Cable bundles cross an electrical plate above its wiring ducts and need a hold on the way.

- Base: aluminium plate, 4 mm thick, with two M3 threads 10 mm apart at each place. The bundle runs parallel to the line through them.
- The ducts' covers reach 61.5 mm above the plate. Most bundles pass over them with their middle at 80 mm; one passes at 50 mm.
- Bundles are 4.7 to 16 mm thick and held by ordinary cable ties.
- A machine bed lies 151.5 mm above the plate.
- Load: a tug of 20 N on the bundle, across its run, when someone works on the wiring.
- Cables must not chafe, and the height should be free to choose at assembly.
- Six per machine, 360 a year.

One part has to serve several heights, so it is a small ladder. The upright is 20 mm wide and 92 mm high, with six slots of 8 x 3 mm at a pitch of 10 mm. A tie goes through two neighbouring slots and round the 7 mm rung between them. The rungs lie at 40 to 80 mm; at 80 mm even the 16 mm bundle clears the duct covers by 10 mm.

It is laser cut from 2 mm stainless 304 and bent once. A tug of 20 N at 80 mm gives 20 x 79 / 8.8 = 180 MPa across the foot's two screw holes, where only 13.2 mm of width is left. In 1 mm sheet the stress would be four times as high and the bracket would bend over.

The foot has two 3.4 mm holes for the M3 screws, so the bracket can't turn. It is tumbled, so no edge cuts a cable, and 304 needs no paint.

CAD program (build123d, mm):

```python
"""Tie bracket."""

import math
from dataclasses import dataclass
from functools import cache
from build123d import *

RIGHT = Vector(1, 0, 0)
BACK = Vector(0, 1, 0)
UP, DOWN = Vector(0, 0, 1), Vector(0, 0, -1)
CUT = Mode.SUBTRACT
CAP = "ISO4762"
BUTTON = "ISO7380"
SUNK = "ISO10642"
CLEARANCE = {2.5: 2.9, 3: 3.4, 4: 4.5, 5: 5.5, 6: 6.6, 8: 9}
CAP_HEAD = {2.5: (4.5, 2), 3: (5.5, 2.5), 4: (7, 3), 5: (8.5, 4), 6: (10, 5), 8: (13, 6)}  # across, key
BUTTON_HEAD = {3: (5.7, 2), 4: (7.6, 2.5), 5: (9.5, 3)}
SKIN = 1.5
BOTTOM = 65
FOOT_PLATE_T = 8
SILL_Z = BOTTOM + FOOT_PLATE_T


def about(middle, size):
    """The two ends of a size that is centred on middle."""
    return middle - size / 2, middle + size / 2


def polar(radius, angle):
    return radius * math.cos(math.radians(angle)), radius * math.sin(math.radians(angle))


def circle_of(diameter, angles=(45, 135, 225, 315)):
    return [polar(diameter / 2, a) for a in angles]


def facing(point, way, across=None):
    """A place whose z axis points along way."""
    return Plane(origin=point, z_dir=way, x_dir=across or (BACK if abs(way.X) > 0.5 else RIGHT)).location


def boss(points, way, diameter, length, mode=Mode.ADD):
    with Locations(*[facing(p, way) for p in points]):
        Cylinder(diameter / 2, length, align=(Align.CENTER, Align.CENTER, Align.MIN), mode=mode)


def bore(points, way, diameter, depth):
    boss(points, way, diameter, depth, CUT)


def outline(*corners):
    """A sketch through corners (u, v), rounded where a radius follows."""
    with BuildSketch(mode=Mode.PRIVATE) as shape:
        Polygon(*[c[:2] for c in corners], align=None)
        for u, v, radius in (c for c in corners if len(c) == 3):
            fillet(shape.vertices().sort_by_distance((u, v, 0))[0], radius)
    return shape.sketch


def hexagon(flats):
    return outline(*circle_of(flats / math.cos(math.radians(30)), range(0, 360, 60)))


def bent(thickness, *corners):
    """The section of a bent sheet. corners follow one face, with the metal on their left; a third number is
    that face's radius, else the inside radius is one thickness."""
    points = [Vector(c[:2]) for c in corners]
    ways = [(b - a).normalized() for a, b in zip(points, points[1:])]
    near, far = [], []
    for corner, point, before, after in zip(corners, points, [ways[0], *ways], [*ways, ways[-1]]):
        other = point + UP.cross(before + after) * (thickness / (1 + before.dot(after)))
        turn = before.cross(after).Z
        radius = corner[2] if len(corner) == 3 else thickness * (2 if turn > 0 else 1)
        rounded = abs(turn) > 1e-6
        near.append((point.X, point.Y, radius)[:2 + rounded])
        far.append((other.X, other.Y, radius - math.copysign(thickness, turn))[:2 + rounded])
    return outline(*near, *far[::-1])


def prism(sketch, axis, span, mode=Mode.ADD):
    """Extrudes a sketch along "X" (drawn in y, z), "Y" (x, z) or "Z" (x, y)."""
    plane, way = {"X": (Plane.YZ, RIGHT), "Y": (Plane.XZ, BACK), "Z": (Plane.XY, UP)}[axis]
    extrude(Pos(way * min(span)) * (plane * sketch), amount=abs(span[1] - span[0]), dir=way, mode=mode)


def turned(*corners, mode=Mode.ADD):
    """Revolves corners (radius, z) about z."""
    revolve(Plane.XZ * outline(*corners), Axis.Z, mode=mode)


@dataclass
class Screws:
    """Like screws that do one job: the way their shanks point, and the seats of their heads in the machine."""
    name: str
    standard: str
    d: float
    length: float
    way: Vector
    seats: list

    def seen_from(self, at):
        """Seats and way in the coordinates of the piece that lies at this place."""
        plane = Plane(at)
        return [plane.to_local_coords(Vector(p)) for p in self.seats], plane.to_local_coords(plane.origin + self.way)

    def copies(self):
        return [facing(p, -self.way) * make_screw(self.standard, self.d, self.length) for p in self.seats]

    @property
    def names(self):
        return [f"{self.name}-{k + 1}" for k in range(len(self.seats))]


def clearance_holes(at, *sets):
    for screws in sets:
        seats, way = screws.seen_from(at)
        bore(seats, way, CLEARANCE[screws.d], screws.length)
        if screws.standard == SUNK:
            with Locations(*[facing(p, way) for p in seats]):
                Cone(1.12 * screws.d, screws.d / 2, 0.62 * screws.d, align=(Align.CENTER, Align.CENTER, Align.MIN), mode=CUT)


GEAR_T = 4
STANDOFF_L = {3: 12, 4: 8}
GEAR_Z = SILL_Z - SKIN + STANDOFF_L[4]
GEAR_TOP = GEAR_Z + GEAR_T
TIE_HOLE = 10
LADDER_T, LADDER_W, LADDER_FOOT, LADDER_H, RUNG_PITCH, RUNG_SLOT = 2, 20, 15, 92, 10, (8, 3)
TIE_BRACKETS = {  # on the gear plate: place, the bundle's heading in degrees, and the height of the rung that it is tied to
    "data 1": ((-134, -245), 90, 80), "sensors 6": ((-135, 212), 90, 80), "valve pulses": ((47, -141), -30, 50), "drives": ((152, -170), 55, 80),
    "gas": ((95, 176), 180, 80), "sensors 7": ((-25, 176), 180, 80)}
AT_TIE_BRACKETS = {name: Pos(*place, GEAR_TOP) * Rot(Z=heading) for name, (place, heading, _) in TIE_BRACKETS.items()}
TIE_BRACKET_SCREWS = Screws("Tie bracket screw", BUTTON, 3, 6, DOWN, [(at * Pos(x, TIE_HOLE, LADDER_T)).position for at in AT_TIE_BRACKETS.values() for x in about(0, LADDER_W / 2)])


@cache
def make_screw(standard, d, length):
    r, lead = d / 2, min(0.12 * d, 0.6)
    shank = [(0, -length), (r - lead, -length), (r, lead - length)]
    with BuildPart() as screw:
        if standard == CAP:
            (head, key), top = CAP_HEAD[d], d
            turned(*shank, (r, 0), (head / 2, 0), (head / 2, 0.9 * top), (0.45 * head, top), (0, top))
        elif standard == BUTTON:
            (head, key), top = BUTTON_HEAD[d], 0.55 * d
            with BuildSketch(Plane.XZ):
                with BuildLine():
                    Polyline((0.62 * key, top), (0, top), *shank, (r, 0), (head / 2, 0), (head / 2, 0.15 * top))
                    RadiusArc((0.62 * key, top), (head / 2, 0.15 * top), 0.55 * head)
                make_face()
            revolve(axis=Axis.Z)
        elif standard == SUNK:
            key, top = BUTTON_HEAD[d][1], 0
            turned(*shank, (r, -0.62 * d), (1.12 * d, 0), (0, 0))
        else:
            key, top = d / 2, 0
            turned(*shank, (r, 0), (0, 0))
        prism(hexagon(key), "Z", (top - d * (0.55 if standard == CAP else 0.35), top), CUT)
    return screw.part


@cache
def make_tie_bracket():
    """Holds a bundle above the ducts: a tie passes round it and one of the rungs."""
    with BuildPart() as bracket:
        prism(bent(LADDER_T, (-LADDER_T, LADDER_H), (-LADDER_T, 0), (LADDER_FOOT, 0)), "X", about(0, LADDER_W))
        fillet(bracket.edges().filter_by(Axis.Y).group_by(Axis.Z)[-1], 3)
        with BuildSketch(Plane.XZ):
            with Locations((0, 6 * RUNG_PITCH)), GridLocations(0, RUNG_PITCH, 1, 6):
                SlotOverall(*RUNG_SLOT)
        extrude(amount=LADDER_T, mode=CUT)
        clearance_holes(AT_TIE_BRACKETS["gas"], TIE_BRACKET_SCREWS)
    return bracket.part


result = make_tie_bracket()
```
